A bow's stabilizer rod has a 5/16-24 UNF stud and must lift out of its socket without tools. We want a loose nut that stays on the stud and drops into the socket with it.

Take the stud's axis as datum. The socket has an upright round pocket, 16 mm across, open at the top, with a flat floor 8.5 mm below the datum. The stud enters from the side through the pocket's centre and reaches 11 mm or more past the pocket's front. Turning the rod by hand draws the nut against the front wall with about 950 N; the nut must not spin. Archers fit it by feel, either way up, often in rain. It should weigh under 10 g. Quantity: 1,500 a year.

An upright cylinder with the thread across it fills the pocket and can't spin about the stud. I make it 15.85 mm across, which leaves 0.15 mm of play before coating, so it still drops in freely.

It is 17 mm long, twice the floor's depth below the stud. The thread at mid-length therefore lines up with the stud whichever end is down. Chamfers of 0.6 mm on both ends lead it into the pocket.

The thread runs right through, so about 10 mm of the stud engages all round. For 950 N that is ample in aluminium, and 6061-T6 keeps the nut near 7 g, where steel would make it about 20 g. It is turned and parted off, then drilled and tapped across in a jig, and anodised black against the rain.

The part in FreeCAD (millimetres):

```python
"""Barrel nut. Origin where the thread crosses the axis."""

import FreeCAD as App
import Part
from FreeCAD import Vector

THREAD_D = 7.94
POCKET_FLOOR = 8.5
NUT_D, NUT_BEVEL = 15.85, 0.6  # loose in its pocket, as it leaves with the rod

nut = Part.makeCylinder(NUT_D / 2, 2 * POCKET_FLOOR, Vector(0, 0, -POCKET_FLOOR))
rims = [e for e in nut.Edges if isinstance(e.Curve, Part.Circle)]
nut = nut.makeChamfer(NUT_BEVEL, rims)

# 5/16-24 for the rod's stud
thread = Part.makeCylinder(
    THREAD_D / 2, 2 * NUT_D, Vector(0, -NUT_D, 0), Vector(0, 1, 0)
)

result = nut.cut(thread)
Part.show(result)
```
